Rows of cartons are pushed across a table and on to a sliding apron. I need the surface they slide on.

Start at the edge beside the row rollers, and measure along the travel. Cross members support the deck at 3, 203 and 740 mm; their tops are 1,018 mm wide and lie 3 mm below the sliding level. They are 6 mm plates, and the deck is welded to them. The apron's edge waits at 933 mm, 2 mm lower than the deck. Four rows of 230 mm must fit on the deck, and each row is 1,000 mm wide. The pusher's arms travel along both sides, with their inner faces 524 mm from the centre line.

Each row weighs 30 kg. The cartons must not catch, and the surface sees sliding contact two shifts a day in a dusty, dry hall. Build quantity is 30 a year.

Cartons would wear paint off, so the deck is 3 mm stainless 304, folded and passivated. It is 928 mm long, which holds four rows (920 mm) and stops 5 mm short of the apron.

Two side flanges, 36 mm deep, stiffen it between the cross members. Over them it is 1,034 mm wide: 17 mm more than the row on each side, and 7 mm clear of the pusher's arms. The cross members' tops fit between the flanges.

The flanges end at 827 mm. The last 101 mm is a flat tongue, 1,020 mm wide, set in 7 mm at each side so that it stays clear of the bends. The flanges hold only the sides; the middle of the sheet overhangs the last cross member by 928 - 743 = 185 mm. If a whole row of 30 kg bears on its tip, the moment is 294 x 185 = 54 Nm, the stress 36 MPa and the sag 1.4 mm, as long as the cross member keeps the sheet level at the weld. A carton's front edge crosses to the apron earlier, while its row still lies spread on the deck. The sag is then 0.4 mm, and would be 2.0 mm if the sheet could turn freely on the cross member. The step down to the apron shrinks, but no carton edge meets a rise.

CAD program (CadQuery, mm):

```python
"""Deck, drawn upside down: its sliding face lies on z = 0 and its flanges point to +z.

x runs with the travel, from the middle of the flanged part, 413.5 mm from the edge beside the row rollers; y runs from the centre line.
The constants below are places in the whole machine.
"""

import cadquery as cq

MID = 1020  # y of the line along which the layer travels
DECK_END, DECK_LIP_END, DECK_Y, DECK_T, DECK_LIP = -912, -1013, 503, 3, 36  # four rows wait on the deck, the fifth on the rollers
BULKHEAD_T = 6
BULKHEAD_X = (-2563, -1837, -1637, -1100)


def middle(pair):
    return sum(pair) / 2


def extent(pair):
    return pair[1] - pair[0]


def bend_radius(t):
    return t if t < 6 else 1.5 * t


def channel(width, depth, t, length):
    """A folded U along x whose back lies on z = 0."""
    inside = (
        cq.Workplane("XY", origin=(0, 0, t))
        .box(length, width - 2 * t, depth - t, centered=(True, True, False))
        .edges("|X and <Z")
        .fillet(bend_radius(t))
    )
    return (
        cq.Workplane("XY")
        .box(length, width, depth, centered=(True, True, False))
        .edges("|X and <Z")
        .fillet(bend_radius(t) + t)
        .cut(inside)
    )


DECK_X = (BULKHEAD_X[1] - BULKHEAD_T / 2, DECK_LIP_END)

# the tongue reaches to the apron
tongue = cq.Workplane("XY").box(
    DECK_END - middle(DECK_X),
    2 * (MID - DECK_Y - 2 * DECK_T - 1),
    DECK_T,
    centered=(False, True, False),
)

result = channel(2 * (MID - DECK_Y), DECK_LIP, DECK_T, extent(DECK_X)).union(tongue)
```
